- Holds one motor and one rotor shaft of a toy quadcopter in mesh. 400,000 a year.
- Datum: rotor axis, z 0 at the joint between the body's shells, x outward along the arm.
- Motor: 8 × 20 mm can, axis at x −13.05, shaft end down at z −7.5, nose 2.6 mm. Pushed in from above. Its pinion, 4.2 mm across, must pass through.
- Gears: pinion tip and wheel root are only 0.075 mm apart. The wheel is 23 mm across; its hub stands at z −8.8 at rest and needs 0.5 mm end play.
- Shaft: two bronze bushes, 4 mm outside, 2 long. The propeller's adapter rests on the upper one at z 11.
- Shells: pockets 3.35 wide, floors at z −1.2, 14.6 mm out at ±137° from x; a 2.8 mm boss at the same height, 13.55 out at 0°; 1.4 mm screws. The upper shell closes at z 0, with a 6 mm hole round the shaft at the top.
- Loads: 0.45 N lift, up to 6.4 mN·m, knocks, damp air.

With 0.075 mm between tip and root, one mould should set both axes, so motor socket and shaft tube are a single piece. PA6-GF30 is stiff and swells less in damp than plain nylon.

The socket grips about half the can's length on six ribs. Those toward the shaft stand at the can's radius and fix the centre distance. The far side is slit by 1.2 mm, so its two jaws spring by about 0.08 mm and press the can onto the fixed ribs. A 5.2 mm hole below passes the pinion.

The tube is 5.7 mm at the top, to enter the shell's 6 mm hole. Bushes press 0.04 mm tight against shoulders at its ends, from z −8.3 to 11, which spreads them as far as the neighbours allow. Three spokes, 1 mm thick but 5 mm deep, resist tilting at little weight. They end in ears 1.2 mm thick; the pockets locate two of them, and screws clamp all three.

CAD program (FreeCAD, mm):

```python
"""Carrier."""

import math
import FreeCAD as App
import Part
from FreeCAD import Vector

DRAFT = 1
PIN_DRAFT = 0.6
LEAD_IN = 0.3
MODULE, PINION_TEETH, GEAR_TEETH = 0.3, 12, 75  # a stock pinion, without profile shift
MOTOR_OFFSET = MODULE * (PINION_TEETH + GEAR_TEETH) / 2
MOTOR_D = 8
MOTOR_Z = -7.5
BUSH_D = 4
BUSH_L = 2
PRESS, BUSH_PRESS = 0.08, 0.04  # interference of metal in plastic, on the diameter; the stiff filled nylon takes less round a bush
CARRIER_WALL, TUBE_D, TUBE_BORE, TUBE_TOP, SOCKET_TOP = 0.8, 5.7, 3.3, 11, 3
CARRIER_BOTTOM = MOTOR_Z - CARRIER_WALL
EAR_R, EAR_ANGLE, END_EAR_R = 14.6, 137, 13.55  # three screws, all outside the main gear
EARS = [(EAR_R, EAR_ANGLE), (EAR_R, -EAR_ANGLE), (END_EAR_R, 0)]
EAR_D = 3.2
EAR_L = 5.5
EAR_T = 1.2
SPOKE_W = 1
SPOKE_H = 5
SPOKE_SHORT = 2.8
MOTOR_SOCKET_BORE, GRIP_RIBS, GRIP_RIB_W, SLIT_W, PINION_HOLE_D = MOTOR_D + 0.4, 6, 0.8, 1.2, 5.2
SCREW_D = 1.4
CLEAR_D = 1.6
BOSS_D = 2 * SCREW_D
X_AXIS, Z_AXIS = Vector(1, 0, 0), Vector(0, 0, 1)


def post(d, z0, z1, draft=DRAFT):
    """A round post or core pin, d across at z0, that widens by its draft toward z1."""
    h = abs(z1 - z0)
    base = Vector(0, 0, min(z0, z1))
    if not draft:
        return Part.makeCylinder(d / 2, h, base)
    radii = (d / 2, d / 2 + h * math.tan(math.radians(draft)))
    if z1 < z0:
        radii = radii[::-1]
    return Part.makeCone(radii[0], radii[1], h, base)


def slab(length, width, z0, z1, draft=PIN_DRAFT, corner=0):
    """A rib or pad, length by width at z0, that widens by its draft toward z1."""
    widen = abs(z1 - z0) * math.tan(math.radians(draft))
    low, high = (0, widen) if z1 > z0 else (widen, 0)
    x1, y1 = length / 2 + low, width / 2 + low
    x2, y2 = length / 2 + high, width / 2 + high
    # a wedge tapers along y, so it is stood up along z
    solid = Part.makeWedge(-x1, min(z0, z1), -y1, -y2, -x2, x1, max(z0, z1), y1, y2, x2)
    solid = solid.rotated(Vector(0, 0, 0), X_AXIS, 90)
    if corner:
        upright = [e for e in solid.Edges if abs(e.CenterOfMass.z - (z0 + z1) / 2) < 0.01]
        solid = solid.makeFillet(corner, upright)
    return solid


def bore(d, mouth, end, lead=LEAD_IN, angle=30):
    """A plain hole from the height of its mouth to that of its end, with a lead-in."""
    hole = post(d, mouth, end, 0)
    return hole.fuse(post(d, mouth + (lead if end > mouth else -lead), mouth, angle))


def ear_places(ears):
    """Ears of a carrier, about the rotor axis, with x pointing outward."""
    return [
        App.Placement(Vector(0, 0, 0), App.Rotation(Z_AXIS, angle)) * App.Placement(Vector(r, 0, 0), App.Rotation())
        for r, angle in ears
    ]


def make_carrier():
    """Motor socket and shaft tube on three deep spokes, about the rotor axis."""
    grow = math.tan(math.radians(PIN_DRAFT)) * 2
    origin = Vector(0, 0, 0)
    motor = Vector(-MOTOR_OFFSET, 0, 0)

    parts = []
    ear = slab(EAR_L, EAR_D, 0, -EAR_T, 0, EAR_D / 2 - 0.01).translated(Vector((EAR_D - EAR_L) / 2, 0, 0))
    for place in ear_places(EARS):
        parts.append(ear.transformed(place.toMatrix()))
    for r, angle in EARS:
        length = r - SPOKE_SHORT if angle else r - BOSS_D / 2 - LEAD_IN
        spoke = slab(length, SPOKE_W, 0, -SPOKE_H, -PIN_DRAFT).translated(Vector(length / 2, 0, 0))
        parts.append(spoke.rotated(origin, Z_AXIS, angle))
    tie = MOTOR_OFFSET * math.sin(math.radians(EAR_ANGLE))
    for s in (1, -1):  # tie the socket to the spokes
        web = slab(tie, CARRIER_WALL, 0, 1 - SPOKE_H, -PIN_DRAFT).translated(Vector(tie / 2, 0, 0))
        parts.append(web.rotated(origin, Z_AXIS, s * (EAR_ANGLE - 90)).translated(motor))
    for tube_end, socket_end in ((TUBE_TOP, SOCKET_TOP), (CARRIER_BOTTOM, CARRIER_BOTTOM)):
        parts.append(post(TUBE_D + grow * (TUBE_TOP - abs(tube_end)), tube_end, 0, PIN_DRAFT))
        socket_d = MOTOR_SOCKET_BORE + 2 * CARRIER_WALL + grow * (-CARRIER_BOTTOM - abs(socket_end))
        parts.append(post(socket_d, socket_end, 0, PIN_DRAFT).translated(motor))
        parts.append(slab(MOTOR_OFFSET, SPOKE_W, 0, socket_end * 0.75, -PIN_DRAFT).translated(motor * 0.5))
    carrier = parts[0].multiFuse(parts[1:]).removeSplitter()

    tube_rim = [e for e in carrier.Edges if e.CenterOfMass.z > TUBE_TOP - 0.01]
    carrier = carrier.makeChamfer(LEAD_IN, tube_rim)

    carrier = carrier.cut(post(MOTOR_SOCKET_BORE, MOTOR_Z, SOCKET_TOP, PIN_DRAFT).translated(motor))
    rib = slab(CARRIER_WALL, GRIP_RIB_W, MOTOR_Z, SOCKET_TOP, 0).translated(Vector(MOTOR_D / 2, 0, 0))
    ribs = []
    for i in range(GRIP_RIBS):  # ribs that grip the can
        ribs.append(rib.rotated(origin, Z_AXIS, (i + 0.5) * 360 / GRIP_RIBS).translated(motor))
    carrier = carrier.multiFuse(ribs).removeSplitter()
    # the ribs toward the tube set the mesh; the jaws beside the slit spring and press the can on them
    can = bore(MOTOR_D - PRESS, SOCKET_TOP, MOTOR_Z, 0.6)
    carrier = carrier.cut(can.translated(motor + Vector(PRESS / 2, 0, 0)))
    carrier = carrier.cut(post(PINION_HOLE_D, MOTOR_Z, CARRIER_BOTTOM, 0).translated(motor))
    slit = slab(MOTOR_D / 2, SLIT_W, CARRIER_BOTTOM, SOCKET_TOP, DRAFT)
    carrier = carrier.cut(slit.translated(motor + Vector(-MOTOR_D / 2, 0, 0)))

    for mouth, inward in ((TUBE_TOP, -1), (CARRIER_BOTTOM, 1)):
        seat = mouth + inward * BUSH_L
        carrier = carrier.cut(bore(BUSH_D - BUSH_PRESS, mouth, seat))
        carrier = carrier.cut(post(TUBE_BORE - grow * (TUBE_TOP - BUSH_L), 0, seat, PIN_DRAFT))
    for place in ear_places(EARS):
        carrier = carrier.cut(post(CLEAR_D, 0, -EAR_T, 0).transformed(place.toMatrix()))
    return carrier.removeSplitter()


result = make_carrier()
Part.show(result)
```
